This arm carries one driven wheel of an indoor delivery robot and lets it follow the floor. Measure from the pivot axis, y to the rear, z up.

- Pivot: 10 mm pin in two flanged bushes, 12 outside, 10 long, flanges 1 thick, between cheeks 30.4 apart.
- Wheel: fixed 16 mm axle at y 99, z 15, with a flat 6.5 below its axis. The wheel's middle lies 42 outboard of the arm's. An 8 mm plate with two M6 screws, 32 apart, presses on the flat from below.
- Caster arm: 12 thick, underside at z 27, ends at y 38, M6 screws at y 5 and 29.
- On top at z 39: spring seat at y 57, rubber stop at y 99, both M6.
- Cable bracket: two M5, 16 apart, at z 31 on a rear face at y 133.

It swings 10 degrees up and 9 down. A sill can put 1,280 N upward and 1,040 N rearward on the pivot. We need 6,000 a year.

The cheeks leave 28 mm between the bush flanges, with 0.4 of play, so I start from 28 mm flat bar in 6061-T6. It is sawn, then milled, and the pivot is reamed for the bushes.

The main beam is 30 high, from z 9 to 39. The pivot lies below it, in a lug that leaves 3 mm under the bore. The nose is raked 15 degrees. A 12 mm step takes the caster arm flush with the top.

The axle lies in a slot that is open below, with a round top. The arm's underside is at z 9 and the axle's flat at 8.5, so the plate presses on the axle before it can touch the arm.

The weakest section is the step at its rear screw hole: 18 high and 22 wide net. Even with all 1,280 N at the axle, 70 mm away, it sees 1,280 × 70 / (22 × 18² / 6) = 75 MPa in bending. The rearward 1,040 N adds 5, as it pulls 3 mm below the section's middle. The wheel runs 42 mm outboard of the arm, so the same force also bends the step sideways, by 1,040 × 42 / (18 × (28³ − 6³) / (6 × 28)) = 19 MPa, and the upward one twists it: 1,280 × 42 / (0.233 × 28 × 18²) = 25 MPa of shear, taken on the full width. Together that is √(99² + 3 × 25²) = 108 MPa, less than half the yield of 240.

The part in OpenSCAD (millimetres):

```openscad
// Swing arm.

$fn = 96;
eps = 0.01;

SIDES = [1, -1];  // right, left
LEAD_IN = 0.4;
RUN_OUT = 3;  // drilled below a blind thread
STEP_Z = 82;
TYRE_D = 140;
AXLE_D = 16;
PIVOT_Y = -99;
PIVOT_Z = 55;
BUSH_D = 12;
ARM_WIDTH = 28;
ARM_UNDER = 64;
ARM_TOP = 94;
ARM_ENDS = [-10.5, 133];
ARM_RAKE = 15;
LUG_DROP = 9;
LUG_FLAT = 5;
LUG_BACK = 10;
LUG_R = 2;
NECK_END = 38;
NECK_BOLTS = [5, 29];
NECK_THREAD = 15;
AXLE_CLAMP_PITCH = 32;
SPRING_Y = -42;
BUFFER_STUD = 8;
CABLE_STOP_SCREWS = [8, 86];
CABLE_STOP_THREAD = 11;

AXLE_AT = [-PIVOT_Y, TYRE_D / 2 - PIVOT_Z];  // (y, z) from the pivot
ARM_LOW = ARM_UNDER - PIVOT_Z;
ARM_HIGH = ARM_TOP - PIVOT_Z;
ARM_THREAD = 14;
BUMP_THREAD = BUFFER_STUD + 1.5;
ARM_STEP = STEP_Z - PIVOT_Z;

// Extrudes a (y, z) profile along x, centred.
module prism(width) {
    rotate([90, 0, 90])
        linear_extrude(width, center = true)
            children();
}

// Blind tapped hole, down from the origin: the thread, and the drill's run-out and point below it.
module drilled(thread, depth) {
    core = thread == 5 ? 4.2 : 5;
    end = depth + RUN_OUT;
    rotate_extrude()
        polygon([
            [0, eps],
            [0, -end - core / 2 / tan(59)],
            [core / 2, -end],
            [core / 2, -depth],
            [thread / 2, -depth],
            [thread / 2, eps]
        ]);
}

module arm_profile() {
    nose_y = ARM_ENDS[0];
    tail = ARM_ENDS[1];
    chin = -(LUG_FLAT + LUG_DROP + nose_y) / (1 + tan(ARM_RAKE));
    // rounds the inner corner behind the lug
    offset(r = -LUG_R) offset(delta = LUG_R)
        polygon([
            [nose_y + ARM_HIGH * tan(ARM_RAKE), ARM_HIGH],
            [nose_y + chin * tan(ARM_RAKE), chin],
            [-LUG_FLAT, -LUG_DROP],
            [LUG_FLAT, -LUG_DROP],
            [LUG_BACK, LUG_BACK - LUG_FLAT - LUG_DROP],
            [LUG_BACK, ARM_LOW],
            [tail, ARM_LOW],
            [tail, ARM_HIGH]
        ]);
}

module pivot_bore() {
    rotate([0, 90, 0])
        cylinder(d = BUSH_D, h = ARM_WIDTH + 2 * eps, center = true);
    for (x = SIDES)
        rotate([0, x * 90, 0])
            translate([0, 0, ARM_WIDTH / 2 - LEAD_IN])
                cylinder(r1 = BUSH_D / 2, r2 = BUSH_D / 2 + LEAD_IN + eps, h = LEAD_IN + eps);
}

module axle_slot() {
    prism(ARM_WIDTH + 2 * eps)
        hull()
            for (z = [0, -AXLE_D])
                translate([AXLE_AT[0], AXLE_AT[1] + z])
                    circle(d = AXLE_D);
}

// About its pivot, which lies in a lug under its raked nose. The hub motor's axle
// lies in the slot, flat side down, and the caster arm against the step.
module swing_arm() {
    difference() {
        prism(ARM_WIDTH) arm_profile();

        pivot_bore();
        axle_slot();

        // axle clamp screws
        for (y = SIDES)
            translate([0, AXLE_AT[0] + y * AXLE_CLAMP_PITCH / 2, ARM_LOW])
                rotate([180, 0, 0])
                    drilled(6, ARM_THREAD);

        // spring seat and bump stop
        translate([0, SPRING_Y - PIVOT_Y, ARM_HIGH]) drilled(6, ARM_THREAD);
        translate([0, AXLE_AT[0], ARM_HIGH]) drilled(6, BUMP_THREAD);

        // step for the caster arm
        translate([-ARM_WIDTH, ARM_ENDS[0], ARM_STEP])
            cube([2 * ARM_WIDTH, NECK_END - ARM_ENDS[0], ARM_HIGH - ARM_STEP + eps]);
        translate([0, NECK_BOLTS[0], ARM_STEP]) drilled(6, NECK_THREAD);
        translate([0, NECK_BOLTS[1], ARM_LOW - eps])
            cylinder(d = 6, h = ARM_STEP - ARM_LOW + 2 * eps);

        // cable stop screws
        for (x = SIDES)
            translate([x * CABLE_STOP_SCREWS[0], ARM_ENDS[1], CABLE_STOP_SCREWS[1] - PIVOT_Z])
                rotate([-90, 0, 0])
                    drilled(5, CABLE_STOP_THREAD);
    }
}

swing_arm();
```
